At the tip of a lifting jib hangs a round sheave housing, and we need the side wall that surrounds it and ties it to the jib. Datum: the housing's vertical axis; x forward; z = 0 at the top of the nose.

The jib ends in an upright plate at x −89, 56 mm wide, its top at z 0 and 78 mm high. A horizontal plate 6 mm thick, its top also at z 0, will be cut to fit inside your part and welded to it. The housing, 88 mm across, is screwed up against that plate from below. Its sheave runs on a loose-ended pin, 10 mm thick and 70 mm long, lying across the jib at x −30, z −24. The pin must not be able to work its way out.

The rope loads the nose with up to 840 N downward. One per machine, 150 a year, painted.

One strip bent to a U wraps the housing and forms both side walls, with no joint at the front. It is laser-cut from 4 mm S235, 40 mm wide and about 341 mm long, then rolled.

The bow has an inside radius of 48 mm, which leaves 4 mm round the housing for fitting it from below. From there the legs run straight and close in by 17 degrees each. They meet the jib's end plate about 54 mm apart over their outsides, so its 56 mm width backs the whole of both ends for welding.

The 40 mm height brings the wall down past the pin. Beside each pin end it stands about 5 mm away at the nearest point, so the pin can drift that far and no further.

At the end plate 840 N x 89 mm gives 75 N m. The two legs alone carry that at about 35 MPa.

CAD program (build123d, mm):

```python
"""Nose band. Here z = 0 is its lower edge, 40 mm below the top of the nose."""

import math
from build123d import *

Z = Vector(0, 0, 1)
OUTER_LENGTH = 1350
END_PLATE_T = 6
CRANK_END = 1255
NOSE_R = 52
NOSE_T = 4
NOSE_H = 40
NOSE_TAPER = 17
NOSE_ROOT = OUTER_LENGTH - CRANK_END - END_PLATE_T
NOSE_LEG = (NOSE_ROOT - NOSE_R * math.sin(math.radians(NOSE_TAPER))) / math.cos(math.radians(NOSE_TAPER))

with BuildPart() as band:
    with BuildSketch():
        with BuildLine():
            bow = CenterArc((0, 0), NOSE_R - NOSE_T / 2, -90 - NOSE_TAPER, 180 + 2 * NOSE_TAPER)
            PolarLine(bow @ 0, NOSE_LEG, 180 - NOSE_TAPER)
            PolarLine(bow @ 1, NOSE_LEG, 180 + NOSE_TAPER)
        trace(line_width=NOSE_T)
    extrude(amount=NOSE_H, dir=Z)

result = band.part
```
